This is the backbone of a single-furrow plough, 500 a year. It runs back from a round journal and comes down to carry the plough body.

The datum is the centre of the journal's rear face, 57.15 mm in diameter, to which the beam is welded. The body's side plate lies on the beam's land side. It is held by an M12 pivot bolt 366.7 mm behind and 368.7 below the datum, and by an M16 bolt 55.8 mm further back and 119.6 higher. A coulter clamp slides along the beam from 40 to 275 mm behind the datum and needs it straight there; the clamp will be made to suit your section.

Worst load: 6.75 kN straight back on the plough's tip, 472 mm below the datum and 36.5 to the land side. Weeds and soil must pass under the beam without catching.

I use one S355 flat bar on edge, 57.15 × 28.6 mm, bent hot. It has no corner joint for weeds to catch on.

The tip load gives 3.19 kN·m at the nose, or 205 MPa, and its sideways offset adds 32. The inside of the tight bend is stressed more: 3.09 kN·m gives 241 MPa on that curve, or about 275 with the offset and the direct pull. That is safe against 345 MPa. A 50 × 25 mm bar would reach about 353 even at the nose. The depth also matches the journal's diameter.

The first 279 mm are straight for the clamp. Then come a gentle bend of 14 degrees on a 450 mm radius and a tight one of 101 degrees on 110 mm, nearly twice the bar's depth. The last 247 mm lean forward by 25 degrees, in line with the two bolts. Their holes, 12.5 and 16.5 mm, are drilled after bending, so heat does not move them, and they sit in the straight part.

The nose is ground at 45 degrees from both sides to a 3 mm edge, so the weld goes right through.

CAD program (OpenSCAD, mm):

```openscad
// Beam. The origin is the datum; x runs to the rear, y points down and z away from the land side.

$fn = 96;
BEND_STEP = 0.5; // degrees per facet of a bend
eps = 0.01;

BEAM_H = 57.15;
BEAM_T = 28.575;
NOSE_ROOT = 3;
NOSE_BEVEL = 45; // bevelled from both sides, and welded right through to the journal
BEAM = [279, [14, 450], [101, 110], 247]; // bent hot
PIVOT_UP = 24;
SLOT_R = 132;
PIVOT_HOLE = 12.5;
SLOT_HOLE = 16.5;
BEAM_HOLES = [[PIVOT_UP, PIVOT_HOLE], [PIVOT_UP + SLOT_R, SLOT_HOLE]];

nose_length = (BEAM_T - NOSE_ROOT) / 2 / tan(NOSE_BEVEL);

function along(way) = [cos(way), sin(way)];
function across(way) = [-sin(way), cos(way)];

// A bent bar's axis: straights and [angle, radius] bends, from the origin along x, turning toward y.
// Gives a list of [point, direction].
function centre_line(steps, i = 0, at = [0, 0], way = 0) =
    i == len(steps) ? [[at, way]]
    : is_list(steps[i]) ?
        let (
            angle = steps[i][0],
            radius = steps[i][1],
            centre = at + radius * across(way),
            n = ceil(angle / BEND_STEP)
        )
        concat(
            [for (k = [0 : n - 1])
                let (w = way + angle * k / n)
                [centre - radius * across(w), w]],
            centre_line(steps, i + 1, centre - radius * across(way + angle), way + angle)
        )
    : concat([[at, way]], centre_line(steps, i + 1, at + steps[i] * along(way), way));

// Places children at the far end of a bent bar, their x along the bar.
module bar_end(steps) {
    line = centre_line(steps);
    last = line[len(line) - 1];
    translate(last[0]) rotate(last[1]) children();
}

module bar() {
    line = centre_line(BEAM);
    linear_extrude(BEAM_T, center = true)
        polygon(concat(
            [for (p = line) p[0] - BEAM_H / 2 * across(p[1])],
            [for (i = [len(line) - 1 : -1 : 0]) line[i][0] + BEAM_H / 2 * across(line[i][1])]
        ));
}

module bevel() {
    rise = eps * tan(NOSE_BEVEL);
    rotate([90, 0, 0])
        linear_extrude(2 * BEAM_H, center = true)
            polygon([
                [-eps, NOSE_ROOT / 2 - rise],
                [nose_length + eps, BEAM_T / 2 + rise],
                [-eps, BEAM_T / 2 + rise]
            ]);
}

difference() {
    bar();
    bevel();
    mirror([0, 0, 1]) bevel();
    for (hole = BEAM_HOLES)
        bar_end(BEAM)
            translate([-hole[0], 0, 0])
                cylinder(h = 2 * BEAM_T, d = hole[1], center = true);
}
```
